This is the fixed column of a folding drum stool, 50,000 a year, used in damp rooms; heights here are from the floor. A 22.2 mm post slides in it, with its lower end between 77 and 197 mm, and is pinned at 274.5 mm by an 8 mm bolt with an 8.2 mm square neck, corners up; a leg collar of 25.4 mm bore and 2 mm wall, from 225 to 245 mm, must carry the tube and is keyed by a 6.2 mm hole at 235 mm, 150° anticlockwise from the bolt's head; a sliding collar is clamped on it between 37 and 70 mm with 2,000 N, over a sprung 23 mm sleeve inside, and a 5 mm stop rivet sits at 33 mm, on the same side as the bolt's head. The post brings 1,600 N down the axis, or 1,000 N acting 65 mm off it, and the seat's socket comes down to 339 mm.

The tube has to guide the post closely, yet a long close bore is dear. I take welded S355 tube, 25.4 × 1.3 mm, whose 22.8 mm bore clears the post by 0.6 mm, and swage only the top 25 mm to a 22.5 mm bore.

The tube runs from 27 to 288 mm, so 91 mm of post stays inside at the highest setting and the side force is 65,000 / 91 = 710 N. Between the collars, bending peaks at the post's end: 65,000 × 147 / 185 = 51,600 N mm, or about 92 MPa.

A bead, folded from the wall and pressed shut, 33 mm across and 2.6 mm high, sits on the collar's top edge, so no weld is needed. Its root is the sharpest place and the one to test. A plunged pip, 6 mm across and 1.8 mm high, keys into the collar and ends about flush with it.

The bolt's holes are 8.5 mm, squared on the head's side. The tube is chromed last, and its open ends drain.

The part in CadQuery (millimetres):

```python
"""Outer tube. Its mouth guides the post; its bead, a fold of the wall pressed shut, sets the load down on the upper collar.

The solid's z = 0 is the tube's lower end, 27 mm above the floor, and its +x points to the bolt's head; the constants ending in _Z are heights from the floor.
"""

import math

import cadquery as cq

TUBE_D, TUBE_L, TUBE_Z = 25.4, 261, 27
TUBE_WALL = 1.3  # welded tube, smooth inside: its bore clears the post by 0.6, and by 0.1 at the limits of the stock
GUIDE_D, GUIDE_L, GUIDE_RUN_OUT = 25.1, 25, 8  # the mouth is swaged down on a mandrel, to 0.3 of play
BEAD_D, BEAD_H, LIP_R = 33, 2 * TUBE_WALL, 1
PIP_D = 6
PIP_H = 1.8
PIP_BORE = 4
HOLE_D = 8.5
BOLT_Z, BOLT_TURN = 274.5, -30
NECK_ROLL = 45
STOP_HEAD_D = 8
UPPER_Z = 235
LOWER_Z = 50
COLLAR_H = 20
YOKE_H = 33
YOKE_T = 3
YOKE_Z = LOWER_Z - COLLAR_H / 2 - YOKE_T + YOKE_H / 2
STOP_Z = YOKE_Z - YOKE_H / 2 - STOP_HEAD_D / 2
LEG_TURNS = (60, 180, 300)
PIP_TURN = (LEG_TURNS[0] + LEG_TURNS[1]) / 2
RIVET_HOLE = 5.2


def radial(turn, r, z):
    """A place at a radius and height whose z points away from the column."""
    x, y = math.cos(math.radians(turn)), math.sin(math.radians(turn))
    return cq.Workplane(cq.Plane(origin=(r * x, r * y, z), xDir=(0, 0, -1), normal=(x, y, 0)))


r, guide_at = TUBE_D / 2, TUBE_L - GUIDE_L
bead_at = UPPER_Z + (COLLAR_H + BEAD_H) / 2 - TUBE_Z
bead_x = (BEAD_D - BEAD_H) / 2

tube = (
    cq.Workplane("XZ")
    .moveTo(r, 0)
    # drawn without the crease between its two plies
    .lineTo(r, bead_at - BEAD_H / 2)
    .lineTo(bead_x, bead_at - BEAD_H / 2)
    .threePointArc((BEAD_D / 2, bead_at), (bead_x, bead_at + BEAD_H / 2))
    .lineTo(r, bead_at + BEAD_H / 2)
    .lineTo(r, guide_at - GUIDE_RUN_OUT)
    .lineTo(GUIDE_D / 2, guide_at)
    .lineTo(GUIDE_D / 2, TUBE_L - LIP_R)
    .tangentArcPoint((-LIP_R, LIP_R))
    .lineTo(GUIDE_D / 2 - TUBE_WALL, TUBE_L)
    .lineTo(GUIDE_D / 2 - TUBE_WALL, guide_at)
    .lineTo(r - TUBE_WALL, guide_at - GUIDE_RUN_OUT)
    .lineTo(r - TUBE_WALL, 0)
    .close()
    .revolve(360, (0, 0, 0), (0, 1, 0))
)

pip_place = radial(PIP_TURN - BOLT_TURN, r + PIP_H, UPPER_Z - TUBE_Z)
tube = tube.union(pip_place.circle(PIP_D / 2).extrude(-(PIP_H + TUBE_WALL / 2)))
tube = tube.cut(pip_place.circle(PIP_BORE / 2).extrude(-r))

# For the height bolt, square under its head, and for the stop rivet.
bolt_place = cq.Workplane("YZ", origin=(0, 0, BOLT_Z - TUBE_Z))
rivet_place = cq.Workplane("YZ", origin=(0, 0, STOP_Z - TUBE_Z))
tube = (
    tube.cut(bolt_place.transformed(rotate=(0, 0, NECK_ROLL)).rect(HOLE_D, HOLE_D).extrude(TUBE_D))
    .cut(bolt_place.circle(HOLE_D / 2).extrude(-TUBE_D))
    .cut(rivet_place.circle(RIVET_HOLE / 2).extrude(TUBE_D))
)

result = tube
```
